Background: the drive wheel and front caster on each side of a carrier hang on a rocking arm. This part is the arm's bearing housing.

Requirements:
- The arm is a 15 mm steel plate, welded to the part; its inner face is 5 mm from the chassis web.
- The part swings between that web and a bolted cheek, 47.2 mm apart, with about 0.2 mm of end play in all.
- It turns ±3° on a fixed 25 mm pin, in two flanged dry bushes: 28 mm seats, 15 mm long, flanges 1.5 mm thick.
- Radial load is up to 3.7 kN. The wheel and caster stand either side of the arm, which adds a tilting moment of up to 105 N m.
- No greasing; dusty indoor floor.
- 600 a year.

The tilting moment matters more than the radial load, so I make the sleeve as long as the gap allows. Two 1.5 mm flanges and 0.2 mm of play leave 44 mm. The bushes' centres are then 29 mm apart. The moment adds 3.6 kN to half the radial load, 5.5 kN on the worse bush, or 15 MPa on 25 x 15 mm. Dry bushes take that easily at such a slow swing.

It is turned from S355, which welds well to the arm. An outside diameter of 40 mm leaves a 6 mm wall round the 28 mm bore. Welding would distort a finished bore, so it is bored to size afterwards, straight through, which keeps both seats in line. Each end has a 0.5 mm lead-in for its bush.

CAD program (build123d, mm):

```python
"""Pivot sleeve."""

from build123d import *

LEAD_IN = 0.5
PIVOT_SEAT = 28
SLEEVE_D = 40
SLEEVE_L = 44
CUT = Mode.SUBTRACT
ON_BASE = (Align.CENTER, Align.CENTER, Align.MIN)
CENTRE = [(0, 0)]


def boss(d, z, at=CENTRE, on=Plane.XY, mode=Mode.ADD):
    """Cylinders over the span z, square to a plane."""
    with Locations(*[on.location * Pos(u, v, min(z)) for u, v in at]):
        Cylinder(d / 2, abs(z[1] - z[0]), align=ON_BASE, mode=mode)


def holes(d, z, at=CENTRE, on=Plane.XY):
    boss(d, z, at, on, CUT)


def seats(d, z, at=CENTRE, on=Plane.XY):
    """Fitted or tapped bores over the span z, with a lead-in at its second end."""
    holes(d, z, at, on)
    with Locations(*[on.location * Pos(u, v, z[1]) * Rot(180 * (z[1] > z[0]), 0, 0) for u, v in at]):
        Cone(d / 2 + LEAD_IN, d / 2, LEAD_IN, align=ON_BASE, mode=CUT)


with BuildPart() as part:
    boss(SLEEVE_D, (0, SLEEVE_L))
    for z in ((0, SLEEVE_L), (SLEEVE_L, 0)):
        seats(PIVOT_SEAT, z)

result = part.part
```
